- Carries the electronics in a sealed tube and takes their heat to its wall. The worst hull has about 50 W from a converter 37 x 58.
- Datum: tube axis at x = z = 0; y aft from the dome's centre.
- Tube: bore 54, cooled by water outside.
- Rear cap: inner face at y = 271, with M3 threads at x = ±8.5, z = -11. An air passage at x = 0, z = -12 must stay open.
- Everything screwed on from above stands on the plane z = -14. M3 screws: converter or control board at x = ±13.1, y = 95 ± 23.6; driver board at x = ±15, y = 192 ± 58; tilt unit at x = ±9, y = 56; earth leads at (-16, 58) and (16, 258). M2.5 screws: x = ±7.4, y = 229.5.
- The tilt unit needs its foot supported from y = 48.
- The chassis slides in from the rear.
- Dry air; 80 a year.

Heat decides this piece. A folded sheet would touch the tube along two lines, so the tray is a solid segment of 6061, milled from flat bar. Its round back has a radius of 26.85 in a bore of 27, and paste fills the 0.15 mm between them. Under the converter that back measures about 52 x 58 mm. With paste of 1 W/m K, 50 W costs only some 2.5 K there.

The flat deck is 44 wide and 12.9 thick in the middle. The M3 threads run right through; the two M2.5 ones are blind.

At the rear, 6 mm of metal is left standing 6.5 above the deck. This foot takes the two screws into the cap, with their heads just clear of the deck, and a third hole lets air through to the cap's passage. The tray reaches forward to y = 48, under the tilt unit's foot.

The metal is left bare, so that the earth terminals make contact.

CAD program (OpenSCAD, mm):

```openscad
// Tray. Its round back lies on the hull's wall in heat paste.

$fn = 96;
eps = 0.01;

SIDES = [1, -1];
CLEARANCE = 3.4;  // M3
HULL_LENGTH = 282;
DOME_FLANGE = 4;
CAP_SPIGOT = 15;
VENT_WAY_Y = -12;
TRAY_D = 53.7;
TRAY_Z = -14;
TRAY_FRONT = 48;
TRAY_FOOT = 6;
TRAY_FOOT_TOP = -7.5;
TRAY_END = DOME_FLANGE + HULL_LENGTH - CAP_SPIGOT;
TRAY_SCREW_X = 8.5;
TRAY_SCREW_Z = -11;
BAY_Y = 95;
BAY_HOLES = [26.2, 47.2];  // quarter-brick hole pattern
DRIVER_Y = 192;
DRIVER_HOLES = [30, 116];
BRIDGE_PITCH = 14.8;
DRIVER_STAYS = [for (s = SIDES) [s * BRIDGE_PITCH / 2, 37.5]];  // two more screws hold the driver board down next to the soft thermal pad between it and the deck
// screws of the tether's earth core, and of the lead that bonds the tube
EARTH_AT = [-16, 58];
BOND_AT = [16, 258];
BASE_SCREW_X = 9;
BASE_SCREW_Y = 56;

function grid(size, y = 0, x = 0) =
    [for (i = SIDES, j = SIDES) [x + i * size[0] / 2, y + j * size[1] / 2]];

TRAY_DECK_HOLES = concat(
    grid(BAY_HOLES, BAY_Y),
    grid(DRIVER_HOLES, DRIVER_Y),
    [for (s = SIDES) [s * BASE_SCREW_X, BASE_SCREW_Y]],
    [EARTH_AT, BOND_AT]
);
TRAY_STAY_HOLES = [for (p = DRIVER_STAYS) [p[0], DRIVER_Y + p[1]]];
TRAY_FOOT_HOLES = [for (s = SIDES) [s * TRAY_SCREW_X, TRAY_SCREW_Z]];
TRAY_VENT_HOLE = [0, VENT_WAY_Y];

half = sqrt(pow(TRAY_D / 2, 2) - pow(TRAY_Z, 2)) - 1;

// Tapped hole, down from z = 0. It ends in the drill's point.
module tapped(size, thread, pitch) {
    d = size - pitch;
    depth = round((thread + 2.5 * pitch) * 10) / 10;
    rotate_extrude()
        polygon([
            [0, eps], [size / 2, eps], [size / 2, -thread],
            [d / 2, -thread], [d / 2, -depth], [0, -depth - 0.3 * d]
        ]);
}

module blank() {
    translate([0, TRAY_END, 0])
        rotate([90, 0, 0])
            linear_extrude(TRAY_END - TRAY_FRONT)
                intersection() {
                    circle(d = TRAY_D, $fn = 360);
                    translate([-round(half), TRAY_FOOT_TOP - TRAY_D])
                        square([2 * round(half), TRAY_D]);
                }
}

difference() {
    blank();

    // room above the deck, in front of the foot
    translate([-TRAY_D / 2, -TRAY_FOOT, TRAY_Z])
        cube([TRAY_D, TRAY_END, TRAY_D]);

    for (p = TRAY_DECK_HOLES)
        translate([p[0], p[1], TRAY_Z])
            tapped(3, 13.5, 0.5);

    for (p = TRAY_STAY_HOLES)
        translate([p[0], p[1], TRAY_Z])
            tapped(2.5, 6.5, 0.45);

    // screws and vent through the foot
    for (p = concat(TRAY_FOOT_HOLES, [TRAY_VENT_HOLE]))
        translate([p[0], TRAY_END + eps, p[1]])
            rotate([90, 0, 0])
                cylinder(d = CLEARANCE, h = TRAY_FOOT + 0.5);
}
```
